One M8 bolt joins the two halves of a trunking hanger. It comes up from below, where a spanner reaches its head but nothing can hold a nut above. This piece takes the bolt's thread.
- It lies loose on a flat sheet foot with a 9 mm hole, between two upright cheeks 30 mm apart, centred on the bolt.
- Behind the bolt's axis the foot is flat for 8 mm, then bends upward. In front, the cheeks end 9.3 mm from the axis.
- It slides in from the front and must not turn with the bolt.
- Tightening torque is 10 N m; the hung load is 981 N.
- Indoor use, occasional condensation.
- 30,000 a year.

Tightening governs here: 10 N m on an M8 bolt gives about 10 / (0.2 × 0.008) = 6,250 N, over six times the hung load. A 5 mm plate has four pitches of thread. Spread over π × 8 × 5 = 126 mm², the pull makes 50 MPa of shear, which mild steel S235 bears easily.

The plate is a plain rectangle, 29 × 16 mm, cropped from strip of its own width, then drilled and tapped. At 29 mm it slides in with 0.5 mm each side and turns only about 4° before its corners meet the cheeks. The 16 mm depth just reaches the start of the foot's bend and leaves 4 mm of steel beside the thread. The plate is the same either way up, so it cannot be fitted wrongly. A zinc coat protects it.

The part in CadQuery (millimetres):

```python
"""Nut plate. Tapped M8; the cheeks keep it from turning."""

import cadquery as cq

FOOT_W = 29
PLATE_D, PLATE_T = 16, 5
BOLT = (8, 16, 13, 5.3)

result = (
    cq.Workplane("XY")
    .rect(FOOT_W, PLATE_D)
    .extrude(PLATE_T)
    .faces(">Z")
    .workplane(origin=(0, 0, PLATE_T))
    .hole(BOLT[0])
)
```
